Above each belt pulley, the housing has an inspection hatch that needs a cover. Mechanics open it to see whether the belt tracks well. The origin is the pulley's axis, x points to the housing's outer end, z up.

- The hatch runs from x = 4.8 to 25.5 and is 25 mm wide, with 8.5 mm corner radii.
- Above z = 35 an open gutter of the same width joins it from the inner side.
- The housing's top is at z = 44, its outer end at x = 35. Between hatch and outer end, a notch 25 mm wide and 4 mm deep is left to fill.
- An M3 countersunk screw comes level through the end wall at z = 33.5 and reaches x = 19.
- The pulley's flanges turn up to z = 21.

There is no load, only water-based overspray and wiping. 480 a year.

The cover has to fill three different outlines, one above the other, so it is milled in steps from acetal. That material takes a thread, resists water-based paint and needs no coating.

- The top 4 mm runs out to x = 35 and fills the notch flush.
- Down to z = 35.1 the inner end is square, to fill the gutter's width.
- Below that, all four corners have 8.5 mm radii to enter the hatch.

It is 24.8 mm wide, so it has 0.1 mm of play at each side and lifts out by hand. The plug ends at z = 28, which is 7 mm above the flanges. It is that deep because the screw enters at z = 33.5 and needs material all round. The M3 thread is 8 mm deep, and the screw draws the cap against the hatch's end wall.

The part in CadQuery (millimetres):

```python
"""Block cap. Closes the hatch over the pulley; its origin is on the pulley's axis, midway across the hatch."""

import math
import cadquery as cq

M3, M4, M5, M6 = 3, 4, 5, 6
CORE = {M3: 2.5, M4: 3.3, M5: 4.2, M6: 5}
RUN_OUT = 2.5
POINT_ANGLE = 140
TOP = 35
BLOCK_L = 70
BLOCK_TOP = 44
BLOCK_END = BLOCK_L / 2
GUTTER_W = 25
POCKET_R = 8.5
CAP_L, CAP_LIP, CAP_PLAY = 30, 4, 0.1
CAP_H, CAP_SCREW_Z, CAP_THREAD = 16, 33.5, 8
HATCH_END = 25.5


def cone_height(d, angle=POINT_ANGLE):
    return d / 2 / math.tan(math.radians(angle / 2))


def turned(outline):
    """A solid of revolution about Z from (radius, z) corners."""
    return cq.Workplane("XZ").polyline(outline).close().revolve(360, (0, 0, 0), (0, 1, 0))


def tapped(d, depth):
    """The room of a blind tapped hole: thread, run-out and drill point."""
    r, floor = CORE[d] / 2, -depth - RUN_OUT
    return turned([(0, 0), (0, floor - cone_height(CORE[d])), (r, floor), (r, -depth), (d / 2, -depth), (d / 2, 0)])


def slab(end, depth):
    """A block from the cap's inner end to the given x, hanging from the top."""
    start = BLOCK_END - CAP_L
    return cq.Workplane("XY", origin=(start, 0, BLOCK_TOP - depth)).box(
        end - start, width, depth, centered=(False, True, False)
    )


screw_hole = tapped(M3, CAP_THREAD).rotate((0, 0, 0), (0, 1, 0), 90).translate((HATCH_END, 0, CAP_SCREW_Z))
width = GUTTER_W - 2 * CAP_PLAY

lip = slab(BLOCK_END, CAP_LIP)
body = slab(HATCH_END, BLOCK_TOP - TOP - CAP_PLAY).edges("|Z and >X").fillet(POCKET_R)
plug = slab(HATCH_END, CAP_H).edges("|Z").fillet(POCKET_R)

result = lip.union(body).union(plug).cut(screw_hole)
```
